Each rotor of a spraying drone needs a base that joins motor, speed controller and arm tube. Datum: motor axis, z up from the tube's axis, tube toward −x, mm.

- Tube 35 outside, ending at x −51, held under a separate cap by four M3 at x −82 and −72, y ±22. The tube has a 5 mm hole underneath at x −71.5 to set its angle.
- Two 12 × 24 × 6 bearings, at z 6 to 12 and 29 to 35.
- Stator, bore 34, rests at z 13; the rotor's magnets turn 0.35 outside it. Its windings reach down to z 10.5, and the turning ring, 88 across, to z 10.
- Controller under the motor, radius 31.5, 14 deep, wants cooling air from below, which then goes on to the windings. Three motor leads pass up at radius 23.
- Cover closes it at z −12 with M3 at (±26, ±26).
- Leads arrive in the tube on 8 mm plugs.
- 150 N upward, 6 N·m about the axis. Wet. 12,000 a year.

The rotor runs only 0.35 mm from the stator, so the stator's seat and both bearing seats must share an axis. I cast the whole base in A380 and cut those three seats in one chucking. Aluminium also draws heat from the controller.

The tower is 34 mm outside, which leaves 5 mm round the bearings. Below it is a shallow pan, 88 mm across with 3 mm walls, that holds the controller and takes the cover. Three curved slots in its roof pass air up into the windings, and three 6 mm holes pass the motor leads.

Toward the arm the pan runs into a neck and a half trough for the tube. Thrust makes only 150 × 0.051 = 7.7 N·m at the tube's end. A cast peg enters the tube's hole and sets the rotor upright. The clamp screws bite in ears 10 mm thick, close beside the tube, to keep their bending small. A 13 mm hole in the neck lets each 8 mm plug through.

CAD program (build123d, mm):

```python
"""Motor base."""

import math
from functools import cache
from build123d import *

CUT = Mode.SUBTRACT
SIDES = (1, -1)
UP, DOWN = (0, 0, 1), (0, 0, -1)
TUBE_D = 35
TUBE_SHORT = 51
CAST_DRAFT = 1.5
STOCK = 0.6
MOTOR_D, BASE_TOP, BASE_BOTTOM, BASE_WALL = 88, 9, -12, 3
TOWER_D, TOWER_TOP, STATOR_SEAT, TOWER_STEP, TOWER_BORE, TOWER_WAIST = 34, 35, 13, 37, 21, 20
BEARING = (12, 24, 6)  # 6901
BEARING_AT, BEARING_SEAT = (BASE_TOP - BASE_WALL, TOWER_TOP - BEARING[2]), BEARING[1] - 0.01  # M7
CLAMP_END = -92
CLAMP_D = 41
BASE_EAR = 10
CLAMP_SCREWS = [(x, s * 22) for x in (-82, -72) for s in SIDES]  # close to the tube, so that tightening them does not bend the ears
TUBE_PEG = (-71.5, 5, 3)  # station, diameter and height of the peg that clocks the base on its tube
COVER_SCREWS = [(a * 26, b * 26) for a in SIDES for b in SIDES]
BASE_NECK = [(-28, 33), (-42, 24.5), (-47.5, 23.8), (-47.5, -23.8), (-42, -24.5), (-28, -33)]
LEAD_WAY, PHASE_R, PHASE_HOLE, PHASE_ANGLES = (-3, 13), 23, 6, (90, 210, 330)
BASE_VENTS = (35.3, 5.4, 50)
VENT_ANGLES = (0, 90, 270)


def level(z):
    return Plane.XY.offset(z)


def along(x):
    """The plane at x, drawn in (y, z); depths run toward +x."""
    return Plane.YZ.offset(x)


def tan(angle):
    return math.tan(math.radians(angle))


def around(r, angle, centre=(0, 0)):
    return centre[0] + r * math.cos(math.radians(angle)), centre[1] + r * math.sin(math.radians(angle))


def box(x0, y0, x1, y1, grow=0):
    return [(x0 - grow, y0 - grow), (x1 + grow, y0 - grow), (x1 + grow, y1 + grow), (x0 - grow, y1 + grow)]


def inset(outline, by):
    """The outline with every side moved inward."""
    corners = [Vector(p) for p in outline]
    hand = math.copysign(1, sum(a.cross(b).Z for a, b in zip(corners, corners[1:] + corners[:1])))
    normals = [(b - a).normalized().rotate(Axis.Z, 90 * hand) for a, b in zip(corners, corners[1:] + corners[:1])]
    return [tuple(p + (m + n) * by / (1 + m.dot(n)))[:2] for p, m, n in zip(corners, normals[-1:] + normals, normals)]


def polygon(outline, r=0):
    with BuildSketch() as sketch:
        Polygon(*outline, align=None)
        if r:
            fillet(sketch.vertices(), r)
    return sketch.face()


def prism(outline, on, depth, draft=0, r=0):
    """An outline, or a sketch, extruded from a plane; draft narrows it as it goes."""
    sketch = polygon(outline, r) if isinstance(outline, list) else outline
    if depth < 0:
        sketch, on = sketch.mirror(Plane.XZ), Plane(on.origin, x_dir=on.x_dir, z_dir=-on.z_dir)
    with BuildPart() as feature:
        extrude(sketch if sketch.normal_at().Z > 0 else -sketch, abs(depth), taper=draft)
    return feature.part.moved(on.location)


def rod(at, way, d, length, draft=0):
    """A cylinder from a point along a direction; draft narrows it as it goes."""
    on = Plane(at, z_dir=way)
    return Solid.make_cone(d / 2, d / 2 - length * tan(draft), length, on) if draft else Solid.make_cylinder(d / 2, length, on)


def pad(outline, on, depth, draft=0, r=0, mode=Mode.ADD):
    add(prism(outline, on, depth, draft, r), mode=mode)


def peg(at, way, d, length, draft=0, mode=Mode.ADD):
    add(rod(at, way, d, length, draft), mode=mode)


def drill(holes):
    """Cuts holes, each given as (mouth, direction, diameter, depth)."""
    add([rod(*hole) for hole in holes], mode=CUT)


def turned(profile, on=Plane.XY, mode=Mode.ADD):
    """Revolves a profile of (diameter, height) about the plane's normal."""
    section = Plane(on.origin, x_dir=on.x_dir, z_dir=-on.y_dir) * polygon([(d / 2, h) for d, h in profile])
    revolve(section, Axis(on.origin, on.z_dir), mode=mode)


def tube_seat():
    with BuildPart() as seat:
        turned([(0, CLAMP_END - 2), (TUBE_D, CLAMP_END - 2), (TUBE_D, -TUBE_SHORT), (0, 1 - TUBE_SHORT)], along(0))
    return seat.part


def air_slots(sizes, z, thick):
    """Curved slots up through a floor."""
    r, wide, sweep = sizes
    with BuildPart() as slots:
        with BuildSketch(level(z)):
            for angle in VENT_ANGLES:
                SlotArc(Edge.make_circle(r, start_angle=-sweep / 2, end_angle=sweep / 2).rotate(Axis.Z, angle), wide)
        extrude(amount=thick, taper=CAST_DRAFT)
    return slots.part


@cache
def base_casting():
    under, cast_seat = BASE_TOP - BASE_WALL, BEARING[1] - 2 * STOCK
    with BuildPart() as room:
        turned([(0, BASE_BOTTOM - 1), (MOTOR_D - 2 * BASE_WALL, BASE_BOTTOM - 1), (MOTOR_D - 2 * BASE_WALL - 1.4, under - 1.5), (MOTOR_D - 2 * BASE_WALL - 4.4, under), (0, under)])
        pad(inset(BASE_NECK, BASE_WALL), level(BASE_BOTTOM - 1), under - BASE_BOTTOM, 2, r=2)
        for x, y in COVER_SCREWS:
            with BuildSketch(mode=Mode.PRIVATE) as boss:
                SlotCenterPoint((1.1 * x, 1.1 * y), (x, y), 8.6)
            pad(boss.face(), level(under), BASE_BOTTOM - 1 - under, 2, mode=CUT)
    with BuildPart() as trough:
        turned([(0, CLAMP_END - 1), (CLAMP_D, CLAMP_END + 1), (CLAMP_D, -47.2), (0, -46.6)], along(0))
        split(bisect_by=Plane.XY, keep=Keep.BOTTOM)
    with BuildPart() as base:
        turned([(0, BASE_BOTTOM), (MOTOR_D - 0.6, BASE_BOTTOM), (MOTOR_D, 0), (MOTOR_D - 0.5, BASE_TOP - 0.7), (MOTOR_D - 2, BASE_TOP), (TOWER_STEP + 1, BASE_TOP), (TOWER_STEP + 0.6, STATOR_SEAT + STOCK),
                (TOWER_D + 2.4, STATOR_SEAT + STOCK), (TOWER_D + 1, TOWER_TOP + STOCK), (0, TOWER_TOP + STOCK)])
        add(trough.part)
        pad(BASE_NECK, Plane.XY, BASE_BOTTOM, CAST_DRAFT)
        pad(BASE_NECK, Plane.XY, BASE_TOP - 1, CAST_DRAFT)
        pad([(-46, 23.6), (-70, 21.5), (-70, -21.5), (-46, -23.6)], Plane.XY, -BASE_EAR + 1, CAST_DRAFT)
        for s in SIDES:
            pad(box(-87, s * 23 - 5.5, -67, s * 23 + 5.5), Plane.XY, -BASE_EAR, CAST_DRAFT, r=4)
        add([room.part, tube_seat(), air_slots(BASE_VENTS, under, BASE_WALL)], mode=CUT)
        peg((TUBE_PEG[0], 0, -TUBE_D / 2 - 0.5), UP, TUBE_PEG[1] - 0.05, TUBE_PEG[2] + 0.5, 2)
        turned([(0, under), (cast_seat, under), (cast_seat - 0.4, under + BEARING[2] - STOCK), (TOWER_BORE + 0.4, under + BEARING[2] - STOCK), (TOWER_BORE - 0.2, TOWER_WAIST),
                (TOWER_BORE + 0.4, BEARING_AT[1] + STOCK), (cast_seat - 0.4, BEARING_AT[1] + STOCK), (cast_seat, TOWER_TOP + STOCK), (0, TOWER_TOP + STOCK)], mode=CUT)
    return base.part


BASE_HOLES = [((-TUBE_SHORT - 1, 0, LEAD_WAY[0]), (1, 0, 0), LEAD_WAY[1], 13), *(((*around(PHASE_R, angle), BASE_TOP), DOWN, PHASE_HOLE, BASE_WALL + 1) for angle in PHASE_ANGLES)]
CLAMP_TAPS, COVER_TAPS = [((x, y, 0), DOWN, 3, BASE_EAR) for x, y in CLAMP_SCREWS], [((x, y, BASE_BOTTOM), UP, 3, 10) for x, y in COVER_SCREWS]


@cache
def make_motor_base():
    low, high = BEARING_AT
    with BuildPart() as base:
        add(base_casting())
        turned([(TOWER_D, STATOR_SEAT), (TOWER_D, TOWER_TOP - 0.5), (TOWER_D - 1, TOWER_TOP), (BEARING_SEAT + 0.8, TOWER_TOP), (BEARING_SEAT, TOWER_TOP - 0.4), (BEARING_SEAT, high),
                (0, high), (0, 40), (50, 40), (50, STATOR_SEAT)], mode=CUT)
        turned([(0, low), (BEARING_SEAT + 0.8, low), (BEARING_SEAT, low + 0.4), (BEARING_SEAT, low + BEARING[2]), (0, low + BEARING[2])], mode=CUT)
        drill(BASE_HOLES + CLAMP_TAPS + COVER_TAPS)
    return base.part


result = make_motor_base()
```
